The two drive wheels of a 200 g classroom robot need grip on smooth painted boards, wood and vinyl. Each wheel has a rim 26.6 mm across and 7 mm wide, with a raised bead round its middle: 28 mm across, 3.6 mm wide at its foot and 1.8 mm at its crest. The tread must run at 16 mm radius, give or take 0.3 mm, because the car's height depends on it. A wheel carries about 1 N and drives with no more than that. Pupils pull tyres off, so they must go back on by hand. At two per car, 6,000 are used yearly.

Grip on smooth boards and a fit by hand both point to soft natural rubber, pressed and cured in a mould that parts at mid-width.

The bore is 26.0 mm on a 26.6 mm rim, a stretch of 0.6/26 = 2.3%. With a modulus of about 2 MPa and a 3 × 7 mm section, the pull round the tyre is 0.023 × 2 × 21 = 1 N. That presses it on the rim with 2π × 1 = 6 N in all, enough to pass on 1 N of drive without glue.

A groove inside, undersized by the same 0.6 mm, sits over the bead and keeps the tyre from walking off sideways. The groove is shallow enough to strip off the mould's mandrel.

The tread has 72 cross grooves 0.3 mm deep, which give dust somewhere to go. At least 2.0 mm of rubber remains where a groove crosses the bead. Moulded at 16.0 mm radius, the tread grows to about 16.2 mm when stretched on, within the allowance.

The part in build123d (millimetres):

```python
"""Tyre."""

from build123d import *

TYRE_D = 32
WHEEL_W = 7
TYRE_RIBS, TYRE_GROOVE_D, TYRE_GROOVE_DEEP, TYRE_EDGE = 72, 0.9, 0.3, 0.6
TYRE_STRETCH = 0.6
RIM_D = 26.6
BEAD_D, BEAD_W = 28, 3.6  # keeps the tyre on the rim

half, bore, bead = WHEEL_W / 2, (RIM_D - TYRE_STRETCH) / 2, (BEAD_D - TYRE_STRETCH) / 2
with BuildPart() as tyre:
    with BuildSketch(Plane.XZ) as section:
        Polygon((bore, -half), (TYRE_D / 2, -half), (TYRE_D / 2, half), (bore, half), (bore, BEAD_W / 2), (bead, BEAD_W / 4), (bead, -BEAD_W / 4), (bore, -BEAD_W / 2), align=None)
        fillet(section.vertices().group_by(Axis.X)[-1], TYRE_EDGE)
    revolve(axis=Axis.Z)
    with PolarLocations((TYRE_D + TYRE_GROOVE_D) / 2 - TYRE_GROOVE_DEEP, TYRE_RIBS, start_angle=180 / TYRE_RIBS):
        Cylinder(TYRE_GROOVE_D / 2, WHEEL_W, mode=Mode.SUBTRACT)

result = tyre.part
```
